- Holds an upright motor plate on a robot's carriage plate.
- Datum: carriage plate's top, z = 0; motor plate's rear face, y = 0; drive axis, x = 0.
- The carriage plate is solid from y = 1.5 to 71, with M6 threads at x = ±52, y = 18.
- The motor plate is 104 mm wide and has M6 screws coming through at x = -36, 0 and 36, z = 7.
- A round reducer, 90 mm in diameter, lies over the foot along y, its axis at z = 61.
- The belt pulls with up to 1,070 N along x, either way, at y = -33.5, z = -45.
- The foot is fixed to the carriage plate from above, with the reducer in place.
- 300 a year.

The reducer's underside is at 61 - 45 = 16 mm, so the foot is 14 mm high and clears it by 2 mm. The screws into the carriage plate stand at x = ±52, outside the reducer's 45 mm radius, where a key reaches them from above. That makes the foot 122 mm long. Their heads are sunk 0.5 mm below the top.

The belt's pull acts 51.5 mm in front of these two screws. Each must hold 535 N along x and 1,070 x 51.5 / 104 = 530 N along y, together about 750 N. The pull also acts 45 mm below the foot, which lifts one screw by about 430 N. An M6 at 9 kN still holds about 1.3 kN by friction, so no dowel is needed.

Three M6 threads in the front face, 12 mm deep at half height, take the motor plate. A plain block of 6061, 30 mm deep, is milled from bar in two set-ups.

CAD program (CadQuery, mm):

```python
"""Mount foot."""

import math
import cadquery as cq

PITCH = {3: 0.5, 4: 0.7, 5: 0.8, 6: 1, 8: 1.25, 10: 1.5, 12: 1.75, 16: 2}
TAP_DRILL = {3: 2.5, 4: 3.3, 5: 4.2, 6: 5, 8: 6.8, 10: 8.5, 12: 10.2, 16: 14}
CLEAR = {3: 3.4, 4: 4.5, 5: 5.5, 6: 6.6, 8: 9, 10: 11, 12: 13.5, 16: 17.5}
SINK = {3: 6.5, 4: 8, 5: 10, 6: 11, 8: 15}

MOUNT_FOOT_L, MOUNT_FOOT_W, MOUNT_FOOT_T = 122, 30, 14
MOUNT_SCREWS = [(x, 0, MOUNT_FOOT_T / 2) for x in (-36, 0, 36)]
MOUNT_FOOT_SCREWS = [(-52, 18), (52, 18)]


def tap(d, depth):
    """A blind thread along y, with its pilot hole three pitches deeper."""
    core, floor = TAP_DRILL[d] / 2, depth + 3 * PITCH[d]
    return (
        cq.Workplane("XY")
        .polyline([
            (0, 0),
            (d / 2, 0),
            (d / 2, depth),
            (core, depth),
            (core, floor),
            (0, floor + core * math.tan(math.radians(20))),
        ])
        .close()
        .revolve(360, (0, 0), (0, 1))
    )


def counterbore(body, places, d):
    """For a cap screw whose head lies 0.5 below the face."""
    return (
        body.faces(">Z")
        .workplane(origin=(0, 0, 0))
        .pushPoints(places)
        .cboreHole(CLEAR[d], SINK[d], d + 0.5)
    )


foot = cq.Workplane("XY").box(
    MOUNT_FOOT_L, MOUNT_FOOT_W, MOUNT_FOOT_T, centered=(True, False, False)
)
foot = counterbore(foot, MOUNT_FOOT_SCREWS, 6)
for place in MOUNT_SCREWS:
    foot = foot.cut(tap(6, 12).translate(place))

result = foot
```
